- Edge strip for a mandolin fretboard: covers the open fret slots along the bass edge and finishes the slanted end.
- Datum: nut's front edge, on the fretboard's underside.
- The board's bass edge is 13.6 mm from the centreline at the datum and 19.6 mm at 246.8 mm. It turns there on R1.5 into an end slanted 27°, which runs to 267 mm on the treble edge. A separate strip covers that edge.
- The board's top is curved across to 304.8 mm radius, 5 mm thick in the middle.
- Fret crowns overhang the bass edge by 1.2 mm and rest on the strip.
- Six position dots, 1.5 mm wide and 1.5 long, face the player 2.2 mm up, at 81.3, 111.2, 150.1, 172.5, 201.6 and 218.4 mm.
- The player's hand slides along it. 3,000 a year.

The fret crowns settle the thickness: they need 1.2 mm to rest on, and at 1.5 mm there is 0.3 mm left outside them, so no metal reaches the hand.

One strip does both the long edge and the slanted end. A joint at the bass corner would sit where the hand passes; here the strip simply bends round it, with a 3 mm radius outside. The only joint is at the treble point, out of the way, where the strip ends square.

I use ivory ABS, which glues well and bends warm. It is cut flat from 1.5 mm sheet, because the height isn't constant. It follows the board's camber: about 4.6 mm at the nut, 4.3 mm at the corner and 5 mm in the middle of the end. One flat profile gives all that before the single bend.

The dot holes are cut in the same blank, 1.7 mm wide and right through, so 1.5 mm dots sit flush with room for glue.

CAD program (FreeCAD, mm):

```python
"""Bass binding."""

from math import cos, radians, sin, tan

import FreeCAD as App
import Part
from FreeCAD import Vector

BINDING_T = 1.5
SCALE = 355.6
FRET_COUNT = 20
NUT_W = 30.2
TAPER = 1.4
BOARD_L, BOARD_T, BOARD_R, BOARD_SLANT, BOARD_CORNER = 258.5, 5, 304.8, 27, 3
FRET_X = [-SCALE * (1 - 2 ** (-n / 12)) for n in range(FRET_COUNT + 1)]
DOT_PLAY = 0.2
DOT_FRETS = (5, 7, 10, 12, 15, 17)
SIDE_DOT_D, SIDE_DOT_Z = 1.5, 2.2

DOT_XS = [(FRET_X[n - 1] + FRET_X[n]) / 2 for n in DOT_FRETS]


def board_corner(side, side_inset=0, end_inset=0):
    """Where a long side of the fretboard meets its slanted end, each moved inwards by its inset."""
    half = NUT_W / 2 - side_inset / cos(radians(TAPER))
    length = BOARD_L - end_inset / cos(radians(BOARD_SLANT))
    x = -(length - side * half * tan(radians(BOARD_SLANT))) / (1 + side * tan(radians(TAPER)) * tan(radians(BOARD_SLANT)))
    return x, side * (half - x * tan(radians(TAPER)))


outer = board_corner(1)
inner = board_corner(1, BINDING_T, BINDING_T)
tip = board_corner(-1)

# one long side and the slanted end
outline = [
    (0, NUT_W / 2),
    outer,
    tip,
    board_corner(-1, 0, BINDING_T),
    inner,
    (0, NUT_W / 2 - BINDING_T / cos(radians(TAPER))),
    (0, NUT_W / 2),
]
binding = Part.Face(Part.makePolygon([Vector(x, y, 0) for x, y in outline])).extrude(Vector(0, 0, BOARD_T + 1))
for corner, radius in ((outer, BOARD_CORNER), (inner, BOARD_CORNER - BINDING_T)):
    middle = Vector(*corner, (BOARD_T + 1) / 2)
    edge = min(binding.Edges, key=lambda e: e.CenterOfMass.distanceToPoint(middle))
    binding = binding.makeFillet(radius, [edge])

# the strip ends square
end_l = 4 * BINDING_T
end_w = 2 * BINDING_T * tan(radians(BOARD_SLANT + TAPER)) - 0.1
strip_end = Part.makeBox(end_l, end_w, BOARD_T + 1, Vector(-end_l / 2, -end_w / 2, 0))
strip_end.rotate(Vector(0, 0, 0), Vector(0, 0, 1), -BOARD_SLANT)
strip_end.translate(Vector(*tip, 0))

# the fretboard's radius on top
camber = Part.makeCylinder(BOARD_R, 2 * SCALE)
camber.Placement = App.Placement(Vector(-SCALE, 0, BOARD_T - BOARD_R), App.Rotation(Vector(0, 1, 0), 90))

# side dots, square to the tapered side
side_normal = Vector(sin(radians(TAPER)), cos(radians(TAPER)), 0)
side_dots = [
    Part.makeCylinder(
        (SIDE_DOT_D + DOT_PLAY) / 2,
        4 * BINDING_T,
        Vector(x, NUT_W / 2 - x * tan(radians(TAPER)), SIDE_DOT_Z) - side_normal * (2 * BINDING_T),
        side_normal,
    )
    for x in DOT_XS
]

result = binding.cut(strip_end).common(camber).cut(side_dots).removeSplitter()
Part.show(result)
```
